- This half-shell closes over the wire cap of an RJ45 jack, together with an opposite shell, and must lock the two shut. A small screwdriver may reopen them.
- All sizes run from the hinge axis and the mid-plane.
- Pins turn in 3.2 mm sockets, 0.85 mm deep, in body faces 7.65 mm either side of the mid-plane; swing 90 degrees.
- A rib 0.7 mm high on each of these faces, its rear edge 1.3 mm ahead of the hinge, stops the closing shells. The body's sides, 1.4 mm outward of the hinge, stop them when open.
- The cap's back stands 16.5 mm behind the hinge when shut. Its two cams, 3.8 to 7.6 mm either side of the mid-plane, push back with 120 N.
- The opposite shell meets this one 7.7 mm inward, with a rebate 0.65 mm deep. Its rear face, 19.7 mm behind the hinge, has two ramps at ±6.35 mm: 1.2 mm wide, 0.6 mm high, back faces 6.1 mm past the meeting plane.
- A panel latch, 9.4 mm wide, reaches 4.9 mm outward and 4.6 mm behind the hinge.
- A cable of up to 7.5 mm leaves along the meeting plane.
- V-0 plastic, 500,000 a year.

Two arms do the locking. They reach 9.6 mm past the meeting plane, far enough to cover ramps that end at 6.1 mm, and their tips have a lead-in. Each arm is 2.1 mm thick. A window about 1.5 mm wide in its inner side takes the 1.2 mm ramp, and the catching edge sits at 6.25 mm, so the arm drops in with 0.15 mm to spare. The tips stay free for a screwdriver.

I mould the wing in PC-ABS V0 with two plates and no slide: blades of the mould pass through the arms' roots and form the catches.

A lip 0.5 mm long enters the rebate and lines up the shells. Its rear corner is bevelled, so that it finds its way in.

The 120 N from the cap meets two rounded bosses and goes to two 3.0 mm pins, on cheeks about 1.25 mm thick at the hinge. A window 9.7 mm wide lets the panel latch through, and a half-round of 3.8 mm radius clears the cable.

The model, in CadQuery:

```python
"""Right wing."""

from math import radians, sin, tan
import cadquery as cq

DRAFT = 0.5
SLOPE = tan(radians(DRAFT))
WALL, PLAY, GAP, LAND = 1.05, 0.05, 0.1, 0.5
SNAP_PLAY = 0.15  # behind each catch and at faces that could meet first, so that it drops in at either end of the moulding tolerance
FACE_R = 0.4
BODY_X = 9.1
BODY_H = 15.3
RIB_END = 13.7
PIVOT_X = 7.7
PIVOT_D = 15.0
PIN_D = 3.0
PIN_H = 0.85
WING_H, CHEEK_Z, WING_L, WING_OUT, WING_R = 18.2, 8.0, 19.7, 4.3, 2.0
CHEEK_DRAFT, PIN_END = 1.5, BODY_H / 2 - PIN_H + GAP  # the cheeks thicken toward the outer wall
NECK_OUT, NECK_END, NECK_RUN, NECK_R = 3.25, 6.0, 1.2, 1.5
EAR_L, EAR_FOOT, EAR_BACK, EAR_R = 2.7, 1.6, 0.5, 1.2
RIGHT_WINDOW = 5.5
WINDOW_H = 9.7
BOSS_X, BOSS_NOSE, BOSS_KNEE, BOSS_R, BOSS_GAP, BOSS_EDGE = 16.5, 18.1, 3.0, 7.0, 8.2, 0.4
CABLE_R, LIP_L, LIP_T = 3.8, 0.5, 0.45
LIP_LEAD = 0.35  # the rear lip finds its rebate whichever wing shuts first
SADDLE_L = 6.2
ARM_L, ARM_T, ARM_H, ARM_R, ARM_KNEE, ARM_ROOT, ARM_LEAD = 9.6, 2.1, 4.2, 1.8, 2.2, 6.6, 0.25
NUB_Z = 6.35
NUB_W = 1.2
NUB_H = 0.6
NUB_AT = 6.1
NUB_ROOM = 0.3
MATE, WING_FRONT, WING_BACK = -PIVOT_X, RIB_END - PIVOT_D, WING_L - WALL


def outline(sketch, *corners):
    """Draws a polygon on the workplane, from a sharp corner; a third number rounds that corner."""
    sketch = sketch.moveTo(*corners[0])
    for before, (x, y, *radius), after in zip(corners, corners[1:], corners[2:] + corners[:1]):
        if not radius:
            sketch = sketch.lineTo(x, y)
            continue
        r, corner = radius[0], cq.Vector(x, y)
        back = (cq.Vector(*before[:2]) - corner).normalized()
        ahead = (cq.Vector(*after[:2]) - corner).normalized()
        half = back.getAngle(ahead) / 2
        start = corner + back * (r / tan(half))
        middle = corner + (back + ahead).normalized() * (r / sin(half) - r)
        end = corner + ahead * (r / tan(half))
        sketch = sketch.lineTo(start.x, start.y).threePointArc((middle.x, middle.y), (end.x, end.y))
    return sketch.close()


def prism(x0, x1, height, start, end, z=0, draft=DRAFT):
    """A rectangle from x0 to x1 at the depth start, drawn with draft to the depth end."""
    normal = (0, -1, 0) if end > start else (0, 1, 0)
    plane = cq.Plane(origin=((x0 + x1) / 2, -start, z), xDir=(1, 0, 0), normal=normal)
    return cq.Workplane(plane).rect(abs(x1 - x0), height).extrude(abs(end - start), taper=draft)


def wing_room():
    """The inside of a wing, open toward the mating edge and the hinge."""
    hinge, neck, wall = BODY_X - PIVOT_X, NECK_OUT - WALL, WING_OUT - WALL
    return (
        outline(
            cq.Workplane("XY"),
            (-PIVOT_X, MATE - LIP_L),
            (WING_BACK, MATE - LIP_L),
            (WING_BACK - SLOPE * (wall - MATE + LIP_L), wall, WING_R - WALL),
            (NECK_END + NECK_RUN + LAND, wall, NECK_R),
            (NECK_END + LAND, neck, NECK_R),
            (hinge, neck, FACE_R),
            (hinge, WING_OUT),
            (-PIVOT_X, WING_OUT),
        )
        .extrude(WING_H, both=True)
        .intersect(prism(-WING_L, 2 * WING_L, 2 * CHEEK_Z, LIP_L - MATE, -WING_OUT, draft=CHEEK_DRAFT))
    )


def wing_shell():
    """Cheeks with ears and pins, outer wall with its window, rear wall with two bosses. The inner skin ends at a lip."""
    edge = MATE - LIP_L
    shell = (
        outline(
            cq.Workplane("XY"),
            (WING_FRONT + PLAY, MATE + 3 * PLAY),
            (0, MATE),
            (WING_L, MATE),
            (WING_L - SLOPE * (WING_OUT - MATE), WING_OUT, WING_R),
            (NECK_END + NECK_RUN, WING_OUT, NECK_R),
            (NECK_END, NECK_OUT, NECK_R),
            (-EAR_BACK, NECK_OUT, EAR_R),
            (-EAR_L, 0, EAR_R),
            (WING_FRONT, -EAR_FOOT),
        )
        .extrude(WING_H, both=True)
        .intersect(prism(-WING_L, 2 * WING_L, WING_H, -MATE, -WING_OUT))
    )
    lip = outline(
        cq.Workplane("XY"),
        (WING_FRONT + PLAY, MATE + LAND),
        (WING_FRONT + PLAY, edge + 3 * PLAY, LAND),
        (0, edge),
        (WING_BACK + LIP_T - LIP_LEAD, edge),
        (WING_BACK + LIP_T, MATE),
        (WING_BACK + LIP_T, MATE + LAND),
    ).extrude(CHEEK_Z + LIP_T, both=True)
    shell = shell.union(lip).cut(wing_room()).cut(prism(0, RIGHT_WINDOW, WINDOW_H, 0, -WING_OUT, draft=0))

    # Bosses that cam the wire cap home
    gap_side = cq.selectors.BoxSelector(
        (BOSS_X - GAP, edge, -BOSS_GAP / 2 - GAP),
        (WING_BACK - GAP, WING_OUT - WALL, BOSS_GAP / 2 + GAP),
    )
    bosses = (
        outline(
            cq.Workplane("XY"),
            (WING_BACK + GAP, edge),
            (BOSS_NOSE, edge, 1.5 * BOSS_EDGE),
            (BOSS_X + PLAY, -BOSS_KNEE, BOSS_R),
            (BOSS_X - PLAY, WING_OUT - LAND),
            (WING_BACK, WING_OUT - LAND),
        )
        .extrude(CHEEK_Z + GAP, both=True)
        .cut(prism(0, 2 * WING_L, BOSS_GAP, LIP_L - MATE, -WING_OUT))
        .edges(gap_side)
        .fillet(BOSS_EDGE)
    )

    # Hinge pins
    pin = (
        cq.Workplane("XY", origin=(0, 0, PIN_END))
        .circle(PIN_D / 2)
        .extrude(CHEEK_Z - PIN_END)
        .faces("<Z")
        .chamfer(GAP)
    )
    return shell.union(bosses).union(pin).union(pin.mirror("XY"))


def cable_room():
    """The half round that the cable lies in, through the rear wall."""
    return (
        cq.Workplane("YZ", origin=(BOSS_X, MATE, 0))
        .moveTo(-CABLE_R, -CABLE_R)
        .lineTo(0, -CABLE_R)
        .threePointArc((CABLE_R, 0), (0, CABLE_R))
        .lineTo(-CABLE_R, CABLE_R)
        .close()
        .extrude(2 * SADDLE_L)
    )


top, tip, root = WING_H / 2, MATE - ARM_L, MATE + ARM_ROOT + ARM_KNEE
wing = wing_shell().cut(cable_room())

# Latch arms: side view, cut to the plan with its lead-in
back, ahead = SLOPE * (root - MATE), SLOPE * ARM_L
plan = outline(
    cq.Workplane("XY"),
    (WING_L - LAND, root),
    (WING_L - LAND, MATE),
    (WING_L + PLAY, MATE),
    (WING_L + PLAY + ahead, MATE - NUB_AT - LAND),
    (WING_L + ARM_LEAD, tip),
    (WING_L + ARM_T - ARM_LEAD, tip, FACE_R),
    (WING_L + ARM_T, MATE),
    (WING_L + ARM_T - PLAY, MATE + ARM_KNEE, ARM_H),
    (WING_L - PLAY, MATE + ARM_ROOT, ARM_H),
    (WING_L - GAP, root),
).extrude(WING_H)
arm = (
    outline(
        cq.Workplane("YZ", origin=(WING_BACK, 0, 0)),
        (root, top - back),
        (MATE, top),
        (tip, top - ahead, ARM_R),
        (tip, top - ARM_H + ahead, ARM_R),
        (MATE, top - ARM_H),
        (root, top - ARM_H + back),
    )
    .extrude(2 * ARM_T)
    .intersect(plan)
)
wing = wing.union(arm).union(arm.mirror("XY"))

# Cored from outside into the bosses, and on through the latch arms' roots to form their catches
for z in (-NUB_Z, NUB_Z):
    wing = wing.cut(prism(BOSS_X + WALL + PLAY, WING_L, NUB_W + 2 * NUB_ROOM, -WING_OUT, BOSS_KNEE, z=z))
    wing = wing.cut(
        prism(WING_L - LAND, WING_L + NUB_H + NUB_ROOM, NUB_W + 2 * NUB_ROOM, -WING_OUT, NUB_AT + SNAP_PLAY - MATE, z=z)
    )

result = wing
```
